Two suspension dampers hang on M16 posts that pass through a 4 mm hull wall just above the deck; behind the wall, something must hold their threads. Take the deck's face and the midpoint between the posts as datum: the posts are 28.2 mm to each side and 19.5 mm up, and their studs reach 15 mm beyond the wall's inner face. Each can take 2.65 kN from its damper, up to 76 mm outside the wall. At some places a 16 mm hexagon nut sits on the wall 36 mm up, 1 mm off the middle. There is room 58 mm to each side and 17 mm inboard, where the edge of the cannon's pedestal plate lies 10 to 25 mm above the deck. The deck gets wet. 400 a year.

A post loads its thread with up to 2,650 N × 76 mm = 201 N·m. The wall alone would give M16 two turns of thread, so I weld a 15 mm block behind it, which gives about seven and uses the stud's full reach.

The block is 92 × 38 mm and stands on the deck. Welded to both wall and deck, it passes the posts' moment into two plates at right angles instead of bending the thin wall.

A half-round notch of 15 mm radius in the top edge clears the nut and leaves room to fit it. The two holes keep about 10 mm of steel on all sides, the notch included. One shape serves every place, with nut or without.

It is S355, laser-cut, then drilled and tapped. Two bolts through the wall hold it in line during welding.

CAD program (CadQuery, mm):

```python
"""Post pad. Welded to wall and deck; two damper posts screw into it. The origin is the middle of its foot; y points up from the deck, z runs along the posts."""

import math
import cadquery as cq

SPROCKET = cq.Vector(490, 130)
PIVOTS = (cq.Vector(-88, 83), cq.Vector(226, 83))
ARM_EYE = cq.Vector(40, 66)
DAMPER_L = 104
DAMPER_ANGLE = 131
POST_PAD = (92, 38, 15)
TAIL_R = 78


def polar(r, angle):
    return cq.Vector(r * math.cos(math.radians(angle)), r * math.sin(math.radians(angle)))


DAMPER_TOP = ARM_EYE + polar(DAMPER_L, DAMPER_ANGLE)
POST_Y = PIVOTS[0].y + DAMPER_TOP.y
DECK_Z = SPROCKET.y + TAIL_R

# room for the hexagon nut on the wall
nut_room = (
    cq.Workplane("XY")
    .center(0, POST_PAD[1])
    .circle(15)
    .extrude(POST_PAD[2], both=True)
)

pad = (
    cq.Workplane("XY")
    .center(0, POST_PAD[1] / 2)
    .rect(*POST_PAD[:2])
    .extrude(POST_PAD[2] / 2, both=True)
    .cut(nut_room)
)

post_holes = (
    cq.Workplane("XY")
    .pushPoints([(x, POST_Y - DECK_Z) for x in (-DAMPER_TOP.x, DAMPER_TOP.x)])
    .circle(16 / 2)
    .extrude(POST_PAD[2], both=True)
)

result = pad.cut(post_holes)
```
